Design the disc of which two, standing 17 mm apart, make one wheel of a small tracked robot. Forty go into each machine: 40,000 a year.

- The rim rolls on the track's flat inner face, 19.5 mm from the axle's centre. The plastic links have windows there, 4.4 mm long and 3.2 wide.
- A flanged ball bearing sits in the middle: 7 mm outside, flange 8.2 x 0.6, body 1.9 mm long behind the flange. It enters from the wheel's outside and must not work loose.
- Three hexagonal spacers, M3 and 4.7 mm across flats, stand on an 18.5 mm circle. Their screws have 5.5 mm heads.
- Load on one disc: up to 18 N from the ground, or 45 N from a stalled track.
- Floors are dry, with dust and grit. The chassis has a tight mass limit.

At 40,000 a year a progressive die pays, and a flat disc suits it. Sheet of 2 mm just covers the bearing's 1.9 mm body, and 5052-H32 keeps forty of them light. At 45 N the seat, less its lead-in, sees only 45 / (7 x 1.6) = 4 MPa.

A punched hole isn't true enough for a bearing, so the seat is reamed to 6.99 mm, a light press. A 0.3 mm chamfer on the outside starts the ring straight. The seat is masked when the disc is anodised, which keeps its size.

The disc is 39 mm across. Over a 4.4 mm window its rim can sink only 4.4² / (8 x 19.5) = 0.12 mm, so it rolls across the gaps. Three 3.3 mm holes take the spacer screws with some play, which lets the axle line up both bearings before the screws are tightened. Three comma-shaped windows between them take out weight.

The model, in build123d:

```python
"""Wheel disc."""

from math import acos, atan2, cos, degrees, dist, radians, sin
from build123d import *

SHEET = 2  # the disc's thickness
M3_CLEAR = 3.3
WHEEL_D, WHEEL_BOLT_CIRCLE = 39, 18.5
COMMA_HEAD, COMMA_TAIL = (12.2, -20, 2.8), (13.2, 25, 1)  # a window's ends: distance, angle, radius
COMMA_BACK, COMMA_BELLY = 9.5, 18
BEARING_D = 7
SEAT_D, SEAT_LEAD_IN = BEARING_D - 0.01, 0.3  # a light press; the flange and the axle keep the bearing in


def polar(r, angle, about=(0, 0)):
    return about[0] + r * cos(radians(angle)), about[1] + r * sin(radians(angle))


def bearing_to(a, b):
    return degrees(atan2(b[1] - a[1], b[0] - a[0]))


def meet(a, ra, b, rb):
    """The point ra from a and rb from b, to the left of the line from a to b."""
    d = dist(a, b)
    return polar(ra, bearing_to(a, b) + degrees(acos((ra**2 + d**2 - rb**2) / (2 * ra * d))), a)


def comma():
    """A wheel disc's window, lying across +x."""
    head, tail = polar(*COMMA_HEAD[:2]), polar(*COMMA_TAIL[:2])
    rh, rt = COMMA_HEAD[2], COMMA_TAIL[2]
    back = meet(head, COMMA_BACK - rh, tail, COMMA_BACK - rt)
    belly = meet(head, COMMA_BELLY + rh, tail, COMMA_BELLY + rt)
    with BuildSketch(mode=Mode.PRIVATE) as window:
        with BuildLine():
            outer = RadiusArc(*[polar(COMMA_BACK, bearing_to(back, end), back) for end in (head, tail)], -COMMA_BACK)
            inner = RadiusArc(*[polar(COMMA_BELLY, bearing_to(belly, end), belly) for end in (tail, head)], COMMA_BELLY)
            TangentArc(outer @ 1, inner @ 0, tangent=outer % 1)
            TangentArc(inner @ 1, outer @ 0, tangent=inner % 1)
        make_face()
    return window.face()


with BuildPart() as disc:
    with BuildSketch():
        Circle(WHEEL_D / 2)
        with PolarLocations(WHEEL_BOLT_CIRCLE / 2, 3, 90):
            Circle(M3_CLEAR / 2, mode=Mode.SUBTRACT)
        window = comma()
        with PolarLocations(0, 3, 30):
            add(window, mode=Mode.SUBTRACT)
    extrude(amount=SHEET)
    with Locations((0, 0, SHEET)):
        CounterSinkHole(SEAT_D / 2, BEARING_D / 2 + SEAT_LEAD_IN, counter_sink_angle=90)

result = disc.part
```
